A round bar that carries the camera platform at the nose of a jib, and lets the user level the camera by turning it.

- Datum: the axis of the platform's post, which the bar crosses at right angles.
- Post: 30 mm across, with an 18 mm cross bore. An M4 x 20 countersunk screw comes through the post at right angles to the bar and fixes it.
- Clamp: an 18 mm bore, 20 mm long, starting 23 mm from the datum in the home position. The bar turns all round in it, and slides 8 mm in and 30 mm out.
- End stop: a screwed-in plastic tip with an M14 shank, 12 mm long, and a 20.5 mm collar that rests on the bar's end.
- Load: 49 N, up to 91 mm from the clamp's face.
- The clamp has to grip it dry, without scoring it.
- 1,000 a year.

Gripped dry and turned often, the surface needs to be hard, while 49 N x 91 mm = 4.5 N m is a small load. So the bar is 6061-T6, turned and hard anodised. It measures 17.94 mm in the 18 mm clamp, which leaves room for the coating.

The far end follows from the slide. The clamp ends 43 mm from the post, and 30 mm of travel put the tip's collar at 73 mm. On the other side the bar runs 19 mm past the post's axis and ends in a 5 mm radius.

From the tip's end it is bored 12 mm wide and 61 mm deep, which saves about 19 g. The same bore is the core of the M14 thread. Even at that thread the load bends it with only about 13 MPa. The bar stays solid up to 12 mm past the post's axis, so the M4 screw finds about 14 mm of thread.

CAD program (CadQuery, mm):

```python
"""Rod."""

import cadquery as cq

INCH_D, INCH_PITCH = 9.525, 25.4 / 16  # 3/8"-16 UNC, the tripod and camera thread of ISO 1222
PITCH = {3: 0.5, 4: 0.7, 5: 0.8, 6: 1, 8: 1.25, 14: 2, INCH_D: INCH_PITCH}
ROD_D = 18
ROD_FRONT = 19
ROD_BACK = 73
ROD_BORE = 12
ROD_SOLID = 12
ROD_FIT = 0.06
TIP_THREAD = 14
TIP_SHANK = 12

ROD_THREAD = TIP_SHANK + 1.5 * PITCH[TIP_THREAD]


def rod_blank():
    """Around its crossing with the post; z points toward the clamp."""
    return (
        cq.Workplane("XY", origin=(0, 0, -ROD_FRONT))
        .circle((ROD_D - ROD_FIT) / 2)
        .extrude(ROD_FRONT + ROD_BACK)
        .faces("<Z").edges().fillet(5)
        .faces(">Z").edges().chamfer(0.5)
        .faces(">Z").workplane().hole(ROD_BORE, ROD_BACK - ROD_SOLID)
        .faces(">Z").workplane().hole(TIP_THREAD, ROD_THREAD)
    )


cross_hole = cq.Workplane("XZ").circle(4 / 2).extrude(ROD_D / 2, both=True)

result = rod_blank().cut(cross_hole)
```
